This beam joins the front and rear cross frames of a spraying drone on the left side and climbs 11.3° toward the tail. Measured from its middle: the frames' upright walls stand 235 mm fore and aft, and from each a tongue 43.6 mm high and 7 mm thick reaches 42 mm in, its outer face 10.5 mm outboard, with M6 screws at 227 mm, 11 mm above and below. Epoxy fills the play round the tongues. A load cell sits 28 mm above, on M5 screws 139 and 153 mm aft, 2 mm inboard. Arm clips take pairs of M4 screws on the outboard face about 105 mm fore and 101 mm aft, and a battery guide takes two on the inboard face about 193 mm aft. A thin signal cable must pass from frame to frame. A front rotor lifts 263 N, 602 mm ahead of the middle. Spray and rain reach the beam; 20,000 are needed a year.

The section is the same from end to end, and both tongues and the cable want a hollow. That makes it an extrusion, sawn and drilled. 6061-T6 extrudes well and takes threads; anodising guards it against spray.

The outside is 29 x 56 mm. The 44 mm high void leaves 0.2 mm above and below each tongue for the epoxy. The rotor bends the beam by 263 x 0.602 = 158 N m. With a section modulus of 9,800 mm3 that is 16 MPa, so the threads set the walls rather than strength: 6 mm flanges for the load cell's M5 screws, and 4 mm sides for the M4.

Clearance holes of 6.6 mm in the outboard side let the M6 screws draw the tongues against its inner face. The ends are sawn at 11.3° to stand parallel to the frames, at least 0.3 mm clear, so the screws and not the saw cut set the length.

CAD program (build123d, mm):

```python
"""Left beam."""

import math
from collections import namedtuple
from build123d import *

FRONT, REAR = -1, 1
LEFT, RIGHT = -1, 1
SIDES = (LEFT, RIGHT)
CORNERS = [(FRONT, LEFT), (FRONT, RIGHT), (REAR, LEFT), (REAR, RIGHT)]
PITCH = {2.5: 0.45, 3: 0.5, 4: 0.7, 5: 0.8, 6: 1, 8: 1.25, 10: 1.5}  # ISO metric coarse
MOTOR_X, MOTOR_Y = 657.5, 702.5
FRAME_X = {FRONT: -290, REAR: 180}  # the wall of each cross frame that faces the tank
ARM_Z = {FRONT: 311, REAR: 406}
JOINT_X, JOINT_Y = 45, 195  # middle of a hinge's stop face, from its cross frame
HINGE_CANT = {FRONT: 8.5, REAR: -7}  # front arms dip as they fold, rear arms rise
FOLD = {FRONT: 119, REAR: 127}  # folded, the craft measures about 885 x 750
MOTOR_ROLL = 4.5
BEAM_W, BEAM_H, BEAM_WALL, BEAM_FLANGE = 29, 56, 4, 6  # width and walls
BEAM_X, BEAM_Y, BEAM_Z, BEAM_SLOPE = -55, 167.5, 356, 11.3
BEAM_SCREWS = [(end * 227, z) for end in (FRONT, REAR) for z in (-11, 11)]
CLIP_X = {FRONT: -164, REAR: 49}  # where each folded arm is held
CLIP_WALL = 6
PIN_X = 36
CELL_SCREWS = (14, 28)
CELL_AT = 125
CELL_INBOARD = 2
BATTERY_X, BATTERY_Z = 132, 440
GUIDE_T = 4
GUIDE_SCREW_X = 13.3
GUIDE_SCREW_Z = -33


def corner_arcs(points, z=0):
    """Start, middle and end of the arc at each corner (x, y, radius) of a polygon."""
    spots, arcs = [Vector(p[0], p[1], z) for p in points], []
    for k, (p, b) in enumerate(zip(points, spots)):
        u, v = (spots[k - 1] - b).normalized(), (spots[(k + 1) % len(spots)] - b).normalized()
        r, half = p[2] if len(p) > 2 else 0, math.radians(u.get_angle(v)) / 2
        arcs.append((b + u * (r / math.tan(half)), b + (u + v).normalized() * (r / math.sin(half) - r), b + v * (r / math.tan(half))) if r else (b, b, b))
    return arcs


def outline(points, z=0):
    """The sketch of a polygon with corners (x, y) or (x, y, radius)."""
    arcs, edges = corner_arcs(points[::winding(points)], z), []
    for (a, m, b), following in zip(arcs, arcs[1:] + arcs[:1]):
        if (b - a).length > 1e-6:
            edges.append(Edge.make_three_point_arc(a, m, b))
        if (following[0] - b).length > 1e-6:
            edges.append(Edge.make_line(b, following[0]))
    return Face(Wire(edges))


def winding(points):
    return 1 if sum(a[0] * b[1] - a[1] * b[0] for a, b in zip(points, points[1:] + points[:1])) > 0 else -1


def inset(points, by):
    """The polygon with every side moved inward."""
    spots, turn, moved = [Vector(*p[:2]) for p in points], winding(points), []
    for k, (p, b) in enumerate(zip(points, spots)):
        u, v = (b - spots[k - 1]).normalized(), (spots[(k + 1) % len(spots)] - b).normalized()
        q = b + Vector(-u.Y - v.Y, u.X + v.X) * (turn * by / (1 + u.dot(v)))
        moved.append((q.X, q.Y, max(p[2] - math.copysign(1, u.cross(v).Z) * turn * by, 0.3) if len(p) > 2 and p[2] else 0))
    return moved


def rect(x0, x1, y0, y1, r=0):
    return [(x0, y0, r), (x1, y0, r), (x1, y1, r), (x0, y1, r)]


def tan(degrees):
    return math.tan(math.radians(degrees))


def slab(points, z0, z1, draft=0):
    """An outline extruded from z0 to z1, narrowing by the draft."""
    if draft:
        return Solid.make_loft([outline(points, z0).outer_wire(), outline(inset(points, abs(z1 - z0) * tan(draft)), z1).outer_wire()], ruled=True)
    return Solid.extrude(outline(points, z0), (0, 0, z1 - z0))


def spun(profile):
    """A profile of (r, z) or (r, z, radius), revolved about z."""
    return Solid.revolve(Plane.XZ * outline(profile), 360, Axis.Z)


def facing(at, way):
    """The place at a point whose z points that way."""
    return Plane(at, z_dir=way).location


def cut(solids):
    add(solids, mode=Mode.SUBTRACT)


Bore = namedtuple("Bore", "at along d depth kind", defaults=["drill"])


def run_out(d):
    return 2 * PITCH[d]


def drill(bores):
    tools = []
    for b in bores:
        profile = [(0, 0), (b.d / 2, 0), (b.d / 2, b.depth), (0, b.depth)]
        if b.kind == "blind":
            core, deep = (b.d - PITCH[b.d]) / 2, b.depth + run_out(b.d)
            profile[3:] = [(core, b.depth), (core, deep), (0, deep + 0.6 * core)]
        elif b.kind == "seat":
            profile[3] = (0, b.depth + 0.3 * b.d)
        tools.append(facing(b.at, b.along) * spun(profile))
    cut(tools)


def point(place, x=0, y=0, z=0):
    return (place * Pos(x, y, z)).position


def way(place, x=0, y=0, z=0):
    return (point(place, x, y, z) - place.position).normalized()


def bore_under(screw, piece, d, start, depth, kind="drill"):
    """The hole for a screw, in the coordinates of the piece at that place; it begins start below the head."""
    local = piece.inverse() * screw
    return Bore(tuple(point(local, z=-start)), tuple(way(local, z=-1)), d, depth, kind)


def arm_places(end, side):
    """The hinge and the arm end of one corner."""
    joint, motor = Vector(FRAME_X[end] + end * JOINT_X, side * JOINT_Y, ARM_Z[end]), Vector(end * MOTOR_X, side * MOTOR_Y, ARM_Z[end])
    out, up = (motor - joint).normalized(), Vector(0, 0, 1)
    inward = up.cross(out) * (end * side)
    return Plane(joint, inward - up * tan(HINGE_CANT[end]), out).location, Plane(motor, out, up + inward * tan(MOTOR_ROLL)).location


HINGES, PODS = zip(*(arm_places(*corner) for corner in CORNERS))
BEAMS = [Location((BEAM_X, side * BEAM_Y, BEAM_Z), (0, -BEAM_SLOPE, 0)) for side in SIDES]
BATTERY = Pos(BATTERY_X, 0, BATTERY_Z)


def beam_screws(side):
    return [BEAMS[side > 0] * facing((x, side * BEAM_W / 2, z), (0, side, 0)) for x, z in BEAM_SCREWS]


def folded_tube(end, side):
    """Where the folded arm's tube passes its clip, z along the tube."""
    arm = HINGES[CORNERS.index((end, side))] * Pos(PIN_X, 0) * Rot(0, FOLD[end], 0) * Pos(-PIN_X, 0)
    return arm * Pos(0, 0, (CLIP_X[end] - arm.position.X) / way(arm, z=1).X)


def clip_place(end, side):
    """An arm clip, on the folded tube's axis: x outboard, z along the beam's face."""
    tube = folded_tube(end, side)
    along = way(tube, z=1)
    return Plane(tube.position, (0, side, 0), Vector(along.X, 0, along.Z) * (end * side)).location


def clip_screws(end, side):
    clip, tube = clip_place(end, side), folded_tube(end, side).position
    middle = (BEAM_Z + (tube.X - BEAM_X) * tan(BEAM_SLOPE) - tube.Z) / way(clip, y=1).Z
    return [clip * facing((BEAM_Y + BEAM_W / 2 + CLIP_WALL - abs(tube.Y), middle + y, 0), (1, 0, 0)) for y in (-9, 9)]


def guide_place(side):
    return BATTERY * Pos(0, side * (BEAM_Y - BEAM_W / 2)) * Rot(0, 0, 90 + 90 * side)


def guide_screws(side):
    return [guide_place(side) * facing((x, GUIDE_T, GUIDE_SCREW_Z), (0, 1, 0)) for x in (-GUIDE_SCREW_X, GUIDE_SCREW_X)]


BEAM_SECTION = rect(-BEAM_W / 2, BEAM_W / 2, -BEAM_H / 2, BEAM_H / 2, 3)
BEAM_VOID = rect(BEAM_WALL - BEAM_W / 2, BEAM_W / 2 - BEAM_WALL, BEAM_FLANGE - BEAM_H / 2, BEAM_H / 2 - BEAM_FLANGE, 0.4)
BEAM_HALF_L = (FRAME_X[REAR] - BEAM_X - 0.3) / math.cos(math.radians(BEAM_SLOPE))


def beam_bores(side):
    beam = BEAMS[side > 0]
    return [*(bore_under(s, beam, 6.6, 0, BEAM_WALL) for s in beam_screws(side)),
            *(bore_under(s, beam, 4, CLIP_WALL, BEAM_WALL, "tap") for end in (FRONT, REAR) for s in clip_screws(end, side)),
            *(bore_under(s, beam, 4, GUIDE_T, BEAM_WALL, "tap") for s in guide_screws(side)),
            *(Bore((CELL_AT + x, -side * CELL_INBOARD, BEAM_H / 2), (0, 0, -1), 5, BEAM_FLANGE, "tap") for x in CELL_SCREWS)]


side = LEFT

with BuildPart() as beam:
    add(Plane.YZ * slab(BEAM_SECTION, -300, 300))
    cut(Plane.YZ * slab(BEAM_VOID, -300, 300))
    for end in (FRONT, REAR):
        split(bisect_by=Plane((end * BEAM_HALF_L, 0, 0), z_dir=(-end, 0, end * tan(BEAM_SLOPE))))
    drill(beam_bores(side))

result = beam.part
```
